Supply cables of a 400 V motor enter through this box, which must keep hose water and dust off the terminals (IP55). It stands on a 2 mm gasket on the motor's pedestal, 137 mm square with M5 threads on a 108 mm square; from the pedestal's centre and the gasket's top, terminals and leads rise within 53 mm to each side and 42 mm to front and rear, with studs ending at 37 mm height, while on top comes a 186 mm square lid with M6 screws on a 170 mm square, its gasket open over an octagon 169 mm wide. One side takes an M40 gland and an M40 blanking plug, the gland 53 mm across flats and 60 mm long outside, each with an inner lock nut 50 mm across flats; that side may stand up to 125 mm from the centre, the lid's top up to 140 mm high, and we build 3,000 a year.

The box is a deep tray with two sealing faces and two large side holes. Die casting in A380 forms all of that at once, and 3,000 a year justify the die. Walls are 3.5 mm at the top and the floor is 4 mm; the sides taper toward the floor for release.

- **Floor:** a 112 mm octagonal window passes over the terminals. Its cut corners leave about 7 mm beside the screw holes, which a square window would swallow.
- **Height:** 74 mm leaves 37 mm above the studs in which to bend the cable.
- **Entries:** both holes lie in one flat pad, so a single slide forms them. They are 64 mm apart, as the gland's hexagon measures 61 mm over its corners. Their middle is 35 mm up, where the lock nut's corners clear the floor by 2 mm.
- **Top:** a 7 mm thick rim carries the gasket. Four ears, 17 mm deep, give the M6 threads their length and are cored from below to avoid thick lumps.

CAD program (FreeCAD, mm):

```python
"""Terminal box."""

import math

import FreeCAD as App
import Part
from FreeCAD import Vector

THREADS = {5: (0.8, 5.5, 8), 6: (1, 6.6, 10), 8: (1.25, 9, 13), 12: (1.75, 13.5, 18), 16: (2, 17.5, 24)}
DIE_DRAFT = 1.5
PEDESTAL_SCREWS = 108
BOX, BOX_CORNER, BOX_H, BOX_WALL, BOX_RIM, RIM_T, EAR_H = 176, 26, 74, 3.5, 188, 7, 17
BOX_WINDOW = (112, 18, 3)
LID_SCREWS = 170
GLAND_D, GLAND_PITCH, GLAND_Z, GLAND_WALL = 40, 64, 35, (83.2, 88)  # M40 x 1.5 entries
Z_AXIS = Vector(0, 0, 1)


def section(points, radius, inset=0, z=0):
    """A closed wire through counterclockwise (x, y) corners, rounded, then moved inwards by inset."""
    points = [Vector(x, y, z) for x, y in points]
    arcs = []
    for i, corner in enumerate(points):
        along_in = (corner - points[i - 1]).normalize()
        along_out = (points[(i + 1) % len(points)] - corner).normalize()
        first = Vector(along_in.y, -along_in.x, 0)
        last = Vector(along_out.y, -along_out.x, 0)
        middle = (first + last).normalize()
        centre = corner - middle * (radius / middle.dot(first))
        arcs.append([centre + normal * (radius - inset) for normal in (first, middle, last)])
    edges = []
    for i, arc in enumerate(arcs):
        edges.append(Part.Arc(*arc).toShape())
        edges.append(Part.LineSegment(arc[2], arcs[(i + 1) % len(arcs)][0]).toShape())
    return Part.Wire(edges)


def drafted(outline, height, draft, place=App.Placement(), edge=0):
    """An outline raised with draft, its top edge rounded."""
    points, radius = outline
    inset = height * math.tan(math.radians(draft))
    body = Part.makeLoft([section(points, radius), section(points, radius, inset, height)], True, True)
    if edge:
        body = body.makeFillet(edge, [e for e in body.Edges if e.CenterOfMass.z > height - 0.001])
    return body.transformed(place.toMatrix())


def rounded(length, width, radius):
    x, y = length / 2, width / 2
    return [(x, -y), (x, y), (-x, y), (-x, -y)], radius


def octagon(size, corner, radius):
    a = size / 2
    b = a - corner
    return [(a, -b), (a, b), (b, a), (-b, a), (-a, b), (-a, -b), (-b, -a), (b, -a)], radius


def corners(size):
    return [(x * size / 2, y * size / 2) for x in (-1, 1) for y in (-1, 1)]


def downward(x, z):
    """A place from which a drafted body goes down."""
    return App.Placement(Vector(x, 0, z), App.Rotation(Vector(1, 0, 0), 180))


def around(shape, start_angle=0):
    """Four copies of a shape about z."""
    return [shape.rotated(Vector(0, 0, 0), Z_AXIS, start_angle + 90 * i) for i in range(4)]


LID_TAP, BOX_FLOOR, GLAND_PLACES = 6, 4, [-GLAND_PITCH / 2, GLAND_PITCH / 2]


def box_room():
    return drafted(octagon(BOX - 2 * BOX_WALL, BOX_CORNER - 2, 5), BOX_H - BOX_FLOOR, 1.2, downward(0, BOX_H), 2)


def entry_slide(reach_out=20):
    """The seat of the entries and their two holes."""
    width = 2 * GLAND_PITCH + 2
    seat = Part.makeBox(reach_out, width, BOX_H - RIM_T - 1, Vector(GLAND_WALL[1], -width / 2, 0))
    holes = [
        Part.makeCone(GLAND_D / 2 + 0.5, GLAND_D / 2 + 0.1, 7, Vector(GLAND_WALL[1], y, GLAND_Z), Vector(-1, 0, 0))
        for y in GLAND_PLACES
    ]
    return seat.multiFuse(holes)


def box_window():
    return drafted(octagon(*BOX_WINDOW), BOX_FLOOR, 3, downward(0, BOX_FLOOR))


def box_casting():
    top, tip = downward(0, BOX_H), BOX_RIM / 2 - 1
    ear = [(tip, tip), (tip - 22, tip), (tip - 36, tip - 14), (tip - 14, tip - 36), (tip, tip - 22)], 8

    box = drafted(octagon(BOX, BOX_CORNER, 6), BOX_H, 1, top, 2)
    rim = drafted(rounded(BOX_RIM - 6, BOX_RIM - 6, 7), RIM_T, DIE_DRAFT, top)
    ears = around(drafted(ear, EAR_H, DIE_DRAFT, top, 1.5))
    pad = drafted(rounded(8, 2 * GLAND_PITCH - 4, 2), BOX_H - 3, 1, downward(GLAND_WALL[1] - 2, BOX_H))  # pad for the entries
    box = box.multiFuse([rim] + ears + [pad]).removeSplitter()

    for tool in (box_room(), box_window(), entry_slide()):
        box = box.cut(tool)

    # each ear is cored from below
    core_place = App.Placement(Vector(LID_SCREWS / math.sqrt(2) - 9, 0, BOX_H - EAR_H), App.Rotation())
    for core in around(drafted(rounded(6, 14, 2.5), EAR_H - 4, 3, core_place), 45):
        box = box.cut(core)
    for x, y in corners(PEDESTAL_SCREWS):
        box = box.cut(Part.makeCone(3, THREADS[5][1] / 2, BOX_FLOOR, Vector(x, y, 0)))
    return box


box = box_casting()
for x, y in corners(LID_SCREWS):
    box = box.cut(Part.makeCylinder(LID_TAP / 2, EAR_H, Vector(x, y, BOX_H - EAR_H)))

result = box.removeSplitter()
Part.show(result)
```
